Design the bracket that pins an electric linear actuator to a flat plate. Each glass lifter has four, so 160 a year, all alike.

Datum: the plate's face is z = 0, with the actuator's pin above y = 0. The actuator pushes and pulls 6.8 kN. Its eye is 30 wide with a radius of 14. The pin is a 12 mm shoulder screw with a 60 mm shoulder, which passes through the whole bracket. The plate has M10 threads on the centreline at y 6 and y 42.

The actuator's body starts 22 mm from the pin. It reaches 38 mm to the side that faces the plate when the actuator lies along it, and 114 mm to the other. Over the four places it points anywhere from along -y, parallel to the plate, to 113° from there, where it leans over the +y side. It must touch nothing on the way. Outdoor use.

The body's 38 mm side sets the pin's height: at 48 mm it clears the plate by 10 when parallel.

I mill the bracket from 6061-T6 bar, 60 wide to suit the pin's shoulder. A 31 mm slot takes the eye and leaves two cheeks of 14.5. The pin bears with 6,800 / (2 x 14.5 x 12) = 20 MPa, which aluminium takes easily.

The 14 mm base runs from y -14 to 58, because the force acts 48 mm above the plate and tips the bracket with 326 N m. Over that foot the more loaded M10 screw sees under 6 kN when the force runs along the plate, and about 9 kN when the actuator pulls at 113°. The screw heads sit in the slot, 10 mm below the eye.

The cheeks are rounded to 14 about the pin, then slope down to 20 mm high at the far end. Full-height cheeks would meet the body when it leans over that side.

The model, in build123d:

```python
"""Clevis."""

import math
from collections import namedtuple
from build123d import *

ACTUATOR_PIN = 12
EYE_W = 30
EYE_R = 14
CLEVIS_W, CLEVIS_PIN, CLEVIS_BASE, CLEVIS_LONG, CLEVIS_SCREWS = 60, 48, 14, 58, (6, 42)
PORT = 9.73  # G1/8, ISO 228
PITCH = {3: 0.5, 4: 0.7, 5: 0.8, 6: 1, 8: 1.25, 10: 1.5, 12: 1.75, 16: 2, PORT: 0.907}
CLEAR = {3: 3.4, 4: 4.5, 5: 5.5, 6: 6.6, 8: 9, 10: 11, 12: 13, 16: 17}
UP = (Align.CENTER, Align.CENTER, Align.MIN)
Bore = namedtuple("Bore", "at along d depth kind pitch", defaults=("drill", None))  # kind: drill, ream, tap or blind tap


def down(points, d, top, kind="drill", depth=None):
    """Holes from the top face of a plate."""
    return [Bore((x, y, top), (0, 0, -1), d, depth or top, kind) for x, y in points]


def tap_drill(bore):
    """Diameter and depth of the hole that a tap follows."""
    pitch = bore.pitch or PITCH[bore.d]
    return round(bore.d - pitch + 0.001, 1), bore.depth + (3 * pitch if bore.kind == "blind tap" else 0)


def drill(bores):
    for bore in bores:
        with Locations(Plane(bore.at, z_dir=bore.along)):
            Cylinder(bore.d / 2, bore.depth, align=UP, mode=Mode.SUBTRACT)
            if bore.kind == "blind tap":
                d, depth = tap_drill(bore)
                Cylinder(d / 2, depth, align=UP, mode=Mode.SUBTRACT)


def belt(*circles):
    """The outline that wraps these (x, y, radius) anticlockwise; a negative radius is a hollow corner."""
    spans = []
    for (x0, y0, r0), (x1, y1, r1) in zip(circles, circles[1:] + circles[:1]):
        a = math.atan2(y1 - y0, x1 - x0) - math.asin((r1 - r0) / math.hypot(x1 - x0, y1 - y0))
        way, out = Vector(math.cos(a), math.sin(a)), Vector(math.sin(a), -math.cos(a))
        spans.append((Vector(x0, y0) + out * r0, Vector(x1, y1) + out * r1, way))
    with BuildSketch(mode=Mode.PRIVATE) as sketch:
        with BuildLine():
            for (start, end, way), following in zip(spans, spans[1:] + spans[:1]):
                Line(start, end)
                if (following[0] - end).length > 1e-6:
                    TangentArc(end, following[0], tangent=way)
        make_face()
    return sketch.sketch


def across(y, z, d, width, kind="drill"):
    """A hole along x through a bar or both walls of a tube."""
    return Bore((width / 2, y, z), (-1, 0, 0), d, width, kind)


CLEVIS_SLOPE = 20  # the height of the clevis at its far end
CLEVIS_BORES = [across(0, CLEVIS_PIN, ACTUATOR_PIN, CLEVIS_W, "ream"), *down([(0, y) for y in CLEVIS_SCREWS], CLEAR[10], CLEVIS_BASE)]


def clevis_side():
    return belt((-EYE_R, 0, 0), (CLEVIS_LONG, 0, 0), (CLEVIS_LONG, CLEVIS_SLOPE, 0), (0, CLEVIS_PIN, EYE_R))


with BuildPart() as part:
    extrude(Plane.YZ * clevis_side(), amount=CLEVIS_W / 2, both=True)
    with Locations((0, 0, CLEVIS_BASE)):
        Box(EYE_W + 1, 3 * CLEVIS_LONG, 2 * CLEVIS_PIN, align=UP, mode=Mode.SUBTRACT)
    drill(CLEVIS_BORES)

result = part.part
```
